A welding robot carries its wire spool on the side of its turret. This part holds the spool and the start of the wire's conduit. Seen from outside, the datum is the middle of the turret's four M8 threads, which form a rectangle 94 mm wide and 60 mm high.

- Spool axis: 78 mm right and 201 mm up, square to the turret's face; its spindle has an M12 thread and nut.
- Spool's middle plane: 71.5 mm out from the turret. A guard 324 mm across surrounds the spool.
- Conduit fitting: M12 with nut, in that middle plane, beyond the guard. It points upward, leaning 20° to the right, and its line passes 122 mm to the right of the spool's axis.
- The turret's face is flat down to 53 mm below the datum; under that a ledge stands out.
- Spool, hub and guard weigh 14 kg; turning adds up to 1 g sideways.
- Shop air, spatter. 300 a year.

Spindle and conduit need two faces square to each other, so one plate with one bend does the job: S235, laser cut, bent and powder coated.

The main plate leans 20° like the conduit, which makes the bend square to the conduit's line. The flange's outer face is 214 mm from the spool's axis, so its inner face clears the guard by 46 mm. The flange stands 105 mm out, enough to carry the fitting at 71.5 mm. Near the bend the plate widens to the right to reach the conduit's line; below, it is 146 mm wide.

It is 6 mm thick. Under 1 g sideways the spool bends it with 14 × 9.81 × 0.216 = 30 N m, and its overhang adds 10 N m. With a section modulus of 146 × 6²/6 = 876 mm³ that makes 46 MPa.

The lower edge is level once mounted, 51 mm below the datum, which leaves 2 mm to the ledge. It is notched between the screws.

The model, in CadQuery:

```python
"""Spool bracket. The origin is where the spool's axis meets the plane of the turret's face; y points the conduit's way, 20 degrees off upright, and z out from the turret.
SPOOL_BOLTS, SPOOL_AT, BRACKET_SOLE and BRACKET_FORK are measured upright on the turret, where the brief's datum is (10, 242)."""

import math
import cadquery as cq

CLEAR = {3: 3.4, 4: 4.5, 5: 5.5, 6: 6.6, 8: 9, 10: 11, 12: 13.5, 16: 18}


def polar(r, angle):
    return r * math.cos(math.radians(angle)), r * math.sin(math.radians(angle))


def corners(w, h, x=0, y=0):
    return [(x + w / 2, y - h / 2), (x + w / 2, y + h / 2), (x - w / 2, y + h / 2), (x - w / 2, y - h / 2)]


BEND_R = 1.5  # sheet: inner radius in thicknesses
SPOOL_BOLTS = corners(94, 60, 10, 242)
SPOOL_AT = (88, 443)
SPOOL_LEAN = 20
SPOOL_W = 103
SPOOL_Z = 20
ARM_T, BRACKET_LEFT, BRACKET_RIGHT, BRACKET_TOP, BRACKET_ARM, BRACKET_NECK, BRACKET_FLANGE = 6, -76, 70, 214, 175, 182, 105
BRACKET_SOLE, BRACKET_FORK = 191, (15, 226, 17)
CONDUIT_AT = (122, SPOOL_Z + SPOOL_W / 2)
COUPLING_THREAD = 12


def outline(circles):
    """The wire of a belt drawn anticlockwise round these circles (x, y, r); a negative r is a hollow, 0 a corner."""
    pairs = list(zip(circles, circles[1:] + circles[:1]))
    normals = [math.atan2(b[1] - a[1], b[0] - a[0]) - math.acos((a[2] - b[2]) / math.dist(a[:2], b[:2])) for a, b in pairs]
    spot = lambda c, turn: cq.Vector(c[0] + c[2] * math.cos(turn), c[1] + c[2] * math.sin(turn), 0)
    edges = []
    for k, (a, b) in enumerate(pairs):
        first, last = normals[k - 1], normals[k]
        sweep = (last - first) % math.tau if a[2] > 0 else -((first - last) % math.tau)
        if a[2]:
            edges.append(cq.Edge.makeThreePointArc(spot(a, first), spot(a, first + sweep / 2), spot(a, last)))
        edges.append(cq.Edge.makeLine(spot(a, last), spot(b, last)))
    return cq.Wire.assembleEdges(edges)


def on_bracket(x, z):
    """A point of the turret, on the leaning spool bracket."""
    c, s = polar(1, SPOOL_LEAN)
    u, v = x - SPOOL_AT[0], z - SPOOL_AT[1]
    return u * c - v * s, u * s + v * c


def make_plate(end):
    """The flat part of the bracket, up to the bend at y = end."""
    x, z, r = BRACKET_FORK
    toe = lambda u, v: (*on_bracket(u, v), 4)
    heel = (BRACKET_RIGHT - 4, (BRACKET_SOLE + 4 - SPOOL_AT[1] + (BRACKET_RIGHT - 4) * polar(1, SPOOL_LEAN)[1]) / polar(1, SPOOL_LEAN)[0], 4)
    belt = outline([(BRACKET_LEFT + 4, -273, 4), toe(-48, BRACKET_SOLE + 4), toe(x - r - 8, BRACKET_SOLE + 4), (*on_bracket(x, z), -r), toe(x + r + 8, BRACKET_SOLE + 4), heel,
                    (BRACKET_RIGHT + 5, BRACKET_NECK - 5, -5), (BRACKET_ARM - 3, BRACKET_NECK + 3, 3), (BRACKET_ARM, end, 0), (BRACKET_LEFT, end, 0)])
    return (
        cq.Workplane("XY")
        .add(belt)
        .toPending()
        .pushPoints([on_bracket(*p) for p in SPOOL_BOLTS])
        .circle(CLEAR[8] / 2)
        .pushPoints([(0, 0)])
        .circle(CLEAR[COUPLING_THREAD] / 2)
        .extrude(ARM_T)
    )


def make_flange(end):
    """The bend from y = end and the upright flange with the conduit's hole."""
    inner, outer = ARM_T * BEND_R, ARM_T * (BEND_R + 1)
    middle = lambda r: (end + polar(r, -45)[0], outer + polar(r, -45)[1])
    return (
        cq.Workplane("YZ", origin=(BRACKET_LEFT, 0, 0))
        .moveTo(end, 0)
        .threePointArc(middle(outer), (BRACKET_TOP, outer))
        .lineTo(BRACKET_TOP, BRACKET_FLANGE)
        .lineTo(BRACKET_TOP - ARM_T, BRACKET_FLANGE)
        .lineTo(BRACKET_TOP - ARM_T, outer)
        .threePointArc(middle(inner), (end, ARM_T))
        .close()
        .extrude(BRACKET_ARM - BRACKET_LEFT)
        .faces(">Z")
        .edges("|Y")
        .fillet(12)
        .copyWorkplane(cq.Workplane("XZ"))
        .pushPoints([CONDUIT_AT])
        .hole(CLEAR[COUPLING_THREAD])
    )


def make_spool_bracket():
    end = BRACKET_TOP - ARM_T * (BEND_R + 1)
    return make_plate(end).union(make_flange(end))


result = make_spool_bracket()
```
